- Stationary shell of a surgical drill chuck attachment. It latches into a handpiece and carries a turning spindle. 1,000 a year.
- Lengths in mm, forward from the rear end.
- Handpiece: shank 15.9 diameter to 22.5, then a stop shoulder. Four grooves at 90°, 3.2 wide, 1.2 deep, 22 long, flared over the first 8.8 to 11.2 round the shank at its end (12.4 if carried on to 0.5 behind it). At 10, each has a branch 2.6 wide, 5.5 between centres, slanting 23° forward, anticlockwise seen from the front.
- Inside: drive shaft, 11 clear to 9; seal 11, at 9–11; wave washer 11.8, at 12–12.8; sliding bearings 12, at 12.8–19.8; circlip sweeping 14, at 29.9–30.7; bearing 16, at 31.2–36.2; clamping ring M17 x 0.75, threaded 38.2–41.7.
- Chuck turns ahead of 42, 12.2 across at its rear, 13.6 at 43.1 and 21.6 from 45.6, where its sleeve begins.
- Loads: 334 N sideways at 33.7, 284 N opposite at 16.3; 150 N rearward.
- Head under 30 across.
- 134 °C steam.

The shank is the tight place: its outside is fixed and a 12 mm bearing must slide within it, which leaves 0.75 mm under the grooves. Taking that ring alone, bending at 12 mm gives (334 x 21.7 - 284 x 4.3) / 90.7 mm³ = 66 N/mm². 17-4PH stainless steel, aged to 40 HRC, carries this easily and stands the steam.

The housing is turned from bar at both ends, and the grooves are end-milled on a driven rotary axis, which turns the shank in step with the feed along flares and branches. Both bearing seats and the shank are ground after ageing.

A 1 mm rib at 11 to 12 mm, bored 9.5 mm, seats the seal on one side and the wave washer on the other. A 14.4 mm recess clears the circlip by 0.2 mm all round and leaves a 0.8 mm shoulder for the front bearing. A relief 1.5 mm wide lets the threading tool run out.

The head tapers from 26.1 to 23 mm, with rounded ends for gloved hands, and stops at 42.1 mm. A mouth there, 17.8 mm wide and 0.4 mm deep, surrounds the start of the thread.

The model, in build123d:

```python
"""Housing."""

from math import asin, cos, radians, sin
from build123d import *

EDGE = 0.2  # broken edges
LEAD_IN = 0.5  # chamfers that start a thread or a seat
BEARING_D = 16
BEARING_W = 5
TAIL_BEARING_D = 12
TAIL_SEAL_D = 11
SHANK_D, SHANK_L, SHANK_ROUND = 15.9, 22.5, 1.5  # the handpiece maker's own bayonet coupling
HEAD_L, HEAD_REAR_D, HEAD_FRONT_D = 19.6, 26.1, 23
HEAD_REAR_ROUND, HEAD_FRONT_ROUND = 0.6, 1.8
HOUSING_L = SHANK_L + HEAD_L
GROOVES, GROOVE_W, GROOVE_DEPTH, GROOVE_L = 4, 3.2, 1.2, 22
FLARE_L, FLARE_W = 8.8, 12.4  # the width is taken round the shank, just beyond its end
BRANCH_Z, BRANCH_L, BRANCH_W, BRANCH_SLANT, BRANCH_BLEND = 10, 5.5, 2.6, 23, 0.5
MOUTH_D, MOUTH_DEPTH = 17.8, 0.4
SOCKET_D, SOCKET_L = TAIL_SEAL_D, 11  # room for the handpiece's shaft, with the tail seal at its bottom
RIB_BORE, RIB_L, CLIP_ROOM_D, CLIP_ROOM_L = 9.5, 1, 14.4, 1.9  # the rib seats the seal and the wave washer
RETAINER_D = 17
RETAINER_L = 5.5
RETAINER_THREAD_L = 3.5
RELIEF_D, RELIEF_W = 17.2, 1.5
RETAINER_TOP = HOUSING_L - MOUTH_DEPTH
RETAINER_Z = RETAINER_TOP - RETAINER_L
RELIEF_Z = RETAINER_TOP - RETAINER_THREAD_L - RELIEF_W
FRONT_BEARING_Z = RETAINER_Z - BEARING_W
CLIP_ROOM_Z = FRONT_BEARING_Z - CLIP_ROOM_L
WAVE_Z = SOCKET_L + RIB_L


def half_section(*points):
    """A closed half section from (diameter, z) corners."""
    return Polygon(*[(d / 2, z) for d, z in points], align=None)


def corner(sketch, d, z):
    return sketch.vertices().sort_by_distance((d / 2, z, 0))[0]


def housing_outline():
    """The housing's half section before it is bored."""
    with BuildSketch() as outline:
        with BuildLine():
            rear, front = (HEAD_REAR_D / 2, SHANK_L), (HEAD_FRONT_D / 2, HOUSING_L)
            Polyline(front, (0, HOUSING_L), (0, 0), (SHANK_D / 2, 0), (SHANK_D / 2, SHANK_L), rear)
            TangentArc(rear, front, tangent=(0, 1))
        make_face()
        fillet(corner(outline, SHANK_D, 0), SHANK_ROUND)
        fillet(corner(outline, HEAD_REAR_D, SHANK_L), HEAD_REAR_ROUND)
        fillet(corner(outline, HEAD_FRONT_D, HOUSING_L), HEAD_FRONT_ROUND)
    return outline.face()


def groove_outline(radius):
    """One bayonet groove, unrolled at a radius: x runs round the shank, y along it. Groove and branch keep their width at any depth."""
    side, shrink = radius * asin(GROOVE_W / 2 / radius), 2 * radius / SHANK_D
    flare, mouth = (side, FLARE_L), (shrink * FLARE_W / 2, -LEAD_IN)
    branch = Vector(shrink * cos(radians(BRANCH_SLANT)), sin(radians(BRANCH_SLANT))) * BRANCH_L
    with BuildSketch() as groove:
        with BuildLine():
            Line((0, -LEAD_IN), mouth)
            TangentArc(flare, mouth, tangent=(0, -1))
            Line(flare, (side, GROOVE_L - side))
            RadiusArc((side, GROOVE_L - side), (0, GROOVE_L), -side)
            mirror(about=Plane.YZ)
        make_face()
        with Locations((0, BRANCH_Z)):
            SlotCenterPoint(branch / 2, branch, BRANCH_W)
        forks = [v for v in groove.vertices() if abs(v.X - side) < EDGE and FLARE_L + EDGE < v.Y < BRANCH_Z + BRANCH_W]
        fillet(forks, BRANCH_BLEND)
    return groove.face()


def groove_walls():
    """The room between one groove's walls, which run straight through its outlines at the floor and at the rim."""
    steps = [k / 8 for k in range(9)]
    floor, rim = ([[Vector(r * cos(p.X / r), r * sin(p.X / r), p.Y) for p in edge.positions(steps)] for edge in groove_outline(r).edges()]
                  for r in (SHANK_D / 2 - GROOVE_DEPTH, SHANK_D / 2))
    ends = []
    for x in (SHANK_D / 4, SHANK_D / 2 + LEAD_IN):
        curves = [[a + (b - a) * (x - a.X) / (b.X - a.X) for a, b in zip(low, high)] for low, high in zip(floor, rim)]
        ends.append(Face(Wire([Edge.make_spline(curve, parameters=steps) for curve in curves])))
    with BuildPart() as room:
        loft(ends, ruled=True)
    return room.part


outline, walls = housing_outline(), groove_walls()
with BuildPart() as groove:
    add(walls)
    Cylinder(SHANK_D / 2 - GROOVE_DEPTH, 2 * SHANK_L, rotation=(0, 0, 180), mode=Mode.SUBTRACT)
with BuildPart() as housing:
    with BuildSketch(Plane.XZ):
        add(outline)
        with BuildSketch(mode=Mode.SUBTRACT):
            half_section((0, 0), (SOCKET_D + 2 * EDGE, 0), (SOCKET_D, LEAD_IN), (SOCKET_D, SOCKET_L), (RIB_BORE, SOCKET_L),
                         (RIB_BORE, WAVE_Z), (TAIL_BEARING_D, WAVE_Z), (TAIL_BEARING_D, CLIP_ROOM_Z - LEAD_IN),
                         (TAIL_BEARING_D + LEAD_IN, CLIP_ROOM_Z), (CLIP_ROOM_D, CLIP_ROOM_Z), (CLIP_ROOM_D, FRONT_BEARING_Z),
                         (BEARING_D, FRONT_BEARING_Z), (BEARING_D, RELIEF_Z - LEAD_IN), (BEARING_D + 2 * EDGE, RELIEF_Z),
                         (RELIEF_D, RELIEF_Z), (RELIEF_D, RELIEF_Z + RELIEF_W), (RETAINER_D, RELIEF_Z + RELIEF_W),
                         (RETAINER_D, RETAINER_TOP), (MOUTH_D, RETAINER_TOP), (MOUTH_D, HOUSING_L), (0, HOUSING_L))
    revolve(axis=Axis.Z)
    with PolarLocations(0, GROOVES):
        add(groove.part, mode=Mode.SUBTRACT)

result = housing.part
```
